This cover closes the left rear of a rehabilitation machine's base, and people step on it (1500 N).

Datum: floor under the machine's pivot, x to the rear, y left, z up.
- Steel supports end at z = 190, with M6 threads at (265, 395), (881, 191.5) and (490, 113). The widest gap between supports is 248 mm, the widest overhang on the outer side 130.
- A guard ring, bore radius 172 round the datum, and the column's shroud lie on top at z = 205. Nothing may show inside that bore.
- The front cover ends at x = -0.5.
- A centre cover ends at y = 90.5. A 3 mm foam tape between must be squeezed by a third.
- Behind x = 1003 the cover meets its opposite number at y = 0.
- It must overhang the skirt, an arc of radius 2188 about (0, -1675), and the back panel at x = 1005.
- The skirt is screwed to three ABS blocks, which are solvent bonded under this cover at x = 50, 480 and 900, just inside the skirt.

Fire-retardant; mopped daily; 250 a year.

Supports and shroud leave exactly 15 mm, which a solid sheet of ABS V0 fills. Over the 248 mm gap, a foot 250 mm long causes 1500 × 248 / 4 / 9375 = 10 MPa. On the overhang, with its middle 90 mm out, it causes 14 MPa, so I add no ribs. The piece is flat, so it is routed in one go, drilled and painted. The underside stays bare, because the skirt's blocks don't bond to paint.

The outer edge is an arc of radius 2200, which overhangs the skirt by 12 mm. The tail runs to x = 1030, 25 mm past the back panel, with its outer corner rounded to 25 mm. The inner edge at y = 92.5 leaves 2 mm for the foam. At the front and at the middle behind the column I stay 0.5 mm back, which makes 1 mm seams. The inner corner where the tail turns behind the column has a radius of 8 mm, which the router can cut.

Three M6 countersunk holes keep the screw heads flush underfoot.

The model, in CadQuery:

```python
"""Left rear deck. x and y are the brief's; z = 0 is the underside, which lies 190 above the floor."""

import math
import cadquery as cq

DECK_T = 15
DECK_HALF = 525
DECK_HOLE_R = 172
SEAM = 1
TAIL_X = 1030
REAR_ARC_R, TAIL_CORNER_R = 2200, 25
SPINE_HALF = 92
TUBE_W = 40
FRAME_HALF = 395
KINK_X = 290
FRAME_END_X = 983
TAPER = 19
RAIL_SCREWS_X, TAPER_SCREW = (-560, -170, 265), 625
REAR_ARM_SCREWS = ((490, 113), (400, 80))
BACK_X = FRAME_END_X + TUBE_W / 2
CLEAR = {3: 3.4, 4: 4.5, 5: 5.5, 6: 6.6, 8: 9, 10: 11, 12: 13.5}
SINK = 2.24  # ISO 10642 head, in screw diameters


def sin(angle):
    return math.sin(math.radians(angle))


def cos(angle):
    return math.cos(math.radians(angle))


def taper_point(along):
    """A point on the centre line of a tapering frame tube."""
    return KINK_X + along * cos(TAPER), FRAME_HALF - along * sin(TAPER)


def deck_half(x):
    """Half the deck's width at x."""
    return DECK_HALF - REAR_ARC_R + math.sqrt(REAR_ARC_R**2 - x * x)


REAR_DECK_SCREWS = [(RAIL_SCREWS_X[2], FRAME_HALF), taper_point(TAPER_SCREW), REAR_ARM_SCREWS[0]]


def make_left_rear_deck():
    inner, start = SPINE_HALF + SEAM / 2, SEAM / 2
    middle = (start + TAIL_X) / 2
    cover = (
        cq.Workplane("XY")
        .moveTo(start, deck_half(start))
        .lineTo(start, inner)
        .lineTo(BACK_X, inner)
        .lineTo(BACK_X, start)
        .lineTo(TAIL_X, start)
        .lineTo(TAIL_X, deck_half(TAIL_X))
        .threePointArc((middle, deck_half(middle)), (start, deck_half(start)))
        .close()
        .extrude(DECK_T)
    )
    cover = cover.edges("|Z").edges(">X").edges(">Y").fillet(TAIL_CORNER_R)
    cover = cover.edges(cq.selectors.NearestToPointSelector((BACK_X, inner, DECK_T / 2))).fillet(8)
    cover = cover.cut(cq.Workplane("XY").circle(DECK_HOLE_R).extrude(DECK_T))
    return (
        cover.faces(">Z")
        .workplane(origin=(0, 0, DECK_T))
        .pushPoints(REAR_DECK_SCREWS)
        .cskHole(CLEAR[6], SINK * 6, 90)
    )


result = make_left_rear_deck()
```
